A small quadcopter lands on the lower ends of its four motors, and this part is what touches the floor. The motor is a can 8 mm across whose lower end is 3.6 mm above the floor; a pod grips it higher up and ends in a flat rim at 14.5 mm, between 8.6 and 10.3 mm across. Two 0.6 mm leads leave the middle of the can's end, turn outward beneath it and climb its side, 4.5 mm from the axis, into a slot 1.4 mm wide in the pod. A hard landing pushes up with about 17 N, at which the pod's arms begin to yield, and none of it should reach the motor's end cap. The motor runs warm. It is fitted by hand, 400,000 times a year.

The landing force has to bypass the end cap, so the foot is a sleeve whose top rim meets the pod's rim at 14.5 mm. Inside, a ledge stays about 0.3 mm below the can, and the 17 N goes up the sleeve's wall.

PP suits a part that is struck at every landing, and it moulds in a plain two-part tool with the core forming the bore. Six ribs, 7.8 mm across their tips, crush on the 8 mm can and hold the foot without glue.

Three slots, 2.2 mm wide, run from 3.6 mm up to the rim. They split the sleeve into three fingers that give as it is pushed on, and let air reach the can. One slot carries on downward, 1.4 mm wide, to 1.2 mm above the floor, so the leads can turn under the can without being pinched. The sole is 6 mm across and 0.9 mm thick.

CAD program (FreeCAD, mm):

```python
"""Motor foot."""

import math
import FreeCAD as App
import Part
from FreeCAD import Vector

WALL = 0.9
DRAFT = 0.7
SLIP = 0.2  # play of a moulded seat, across
CRUSH, CRUSH_HALF, CRUSH_ANGLES = 0.2, 0.4, range(30, 360, 60)  # what crush ribs give up across, their half width and places
SPOKES, CHANNEL = (-120, 0), 120
CHANNEL_WIDTH = 1.4
MOTOR_D = 8
MOTOR_LENGTH = 20
MOTOR_TOP = 23.6
MOTOR_LOW = MOTOR_TOP - MOTOR_LENGTH
POD_LOW = 14.5
FOOT_D, FOOT_SOLE, FOOT_SLOT, FOOT_SILL, LEAD_SILL = 9.8, 6, 2.2, 3.6, 1.2


def slope(angle):
    return math.tan(math.radians(angle))


def around(middle, size):
    return middle - size / 2, middle + size / 2


def rib(x, y, root, tip, draft=DRAFT):
    """An upright block that has the sizes x and y at its tip, and grows toward its root above."""
    more = (root - tip) * slope(draft)
    block = Part.makeWedge(x[0], tip, -y[1], -y[1] - more, x[0] - more,
                           x[1], root, -y[0], -y[0] + more, x[1] + more)
    return block.rotated(Vector(0, 0, 0), Vector(1, 0, 0), 90)


def crush_ribs(d, mouth, floor):
    """Six pointed ribs in a seat, with a ramp at its mouth; a round that is d across flattens their tips."""
    tip, root, lean = (d - CRUSH) / 2, (d + SLIP) / 2 + 0.15, abs(floor - mouth) * slope(DRAFT) / 2

    def section(r, half, z):
        return Part.makePolygon([Vector(r, -0.05, z), Vector(root, -half, z), Vector(root, half, z),
                                 Vector(r, 0.05, z), Vector(r, -0.05, z)])

    steps = [(root - 0.05, CRUSH_HALF - 0.2, mouth),
             (tip + lean, CRUSH_HALF - lean, mouth + math.copysign(0.7, floor - mouth)),
             (tip - lean, CRUSH_HALF + lean, floor)]
    return spun(Part.makeLoft([section(*step) for step in steps], True, True), *CRUSH_ANGLES)


def turned(points):
    """The solid that an outline of (radius, height) sweeps about z."""
    outline = Part.makePolygon([Vector(r, 0, z) for r, z in points + points[:1]])
    return Part.Face(outline).revolve(Vector(0, 0, 0), Vector(0, 0, 1), 360)


def spun(shape, *angles):
    return [shape.rotated(Vector(0, 0, 0), Vector(0, 0, 1), a) for a in angles]


def lead_slot():
    """One of the foot's slots goes deeper, for the leads to turn in."""
    slot = Part.makeBox(FOOT_D - 1.5, CHANNEL_WIDTH, MOTOR_LOW + 1 - LEAD_SILL,
                        Vector(1.5, -CHANNEL_WIDTH / 2, LEAD_SILL))
    return slot.rotated(Vector(0, 0, 0), Vector(0, 0, 1), CHANNEL)


def make_motor_foot():
    seat, r, sole = (MOTOR_D + SLIP) / 2, FOOT_D / 2, FOOT_SOLE / 2
    foot = turned([(0, 0), (sole - 0.4, 0), (sole, 0.4), (sole + 0.1, 1.4), (r - 0.6, 2.2), (r - 0.15, 3.2),
                   (r, POD_LOW), (seat + 0.15, POD_LOW), (seat + 0.05, POD_LOW - 0.3),
                   (seat - 0.07, MOTOR_LOW - 0.2), (sole - 0.7, 2.1), (sole - 0.9, WALL), (0, WALL)])
    foot = foot.fuse(crush_ribs(MOTOR_D, POD_LOW - 4, MOTOR_LOW - 0.5)).removeSplitter()
    foot = foot.cut(spun(rib((sole + 0.3, r + 1), around(0, FOOT_SLOT), POD_LOW + 1, FOOT_SILL), *SPOKES, CHANNEL))
    return foot.cut(lead_slot())


result = make_motor_foot()
Part.show(result)
```
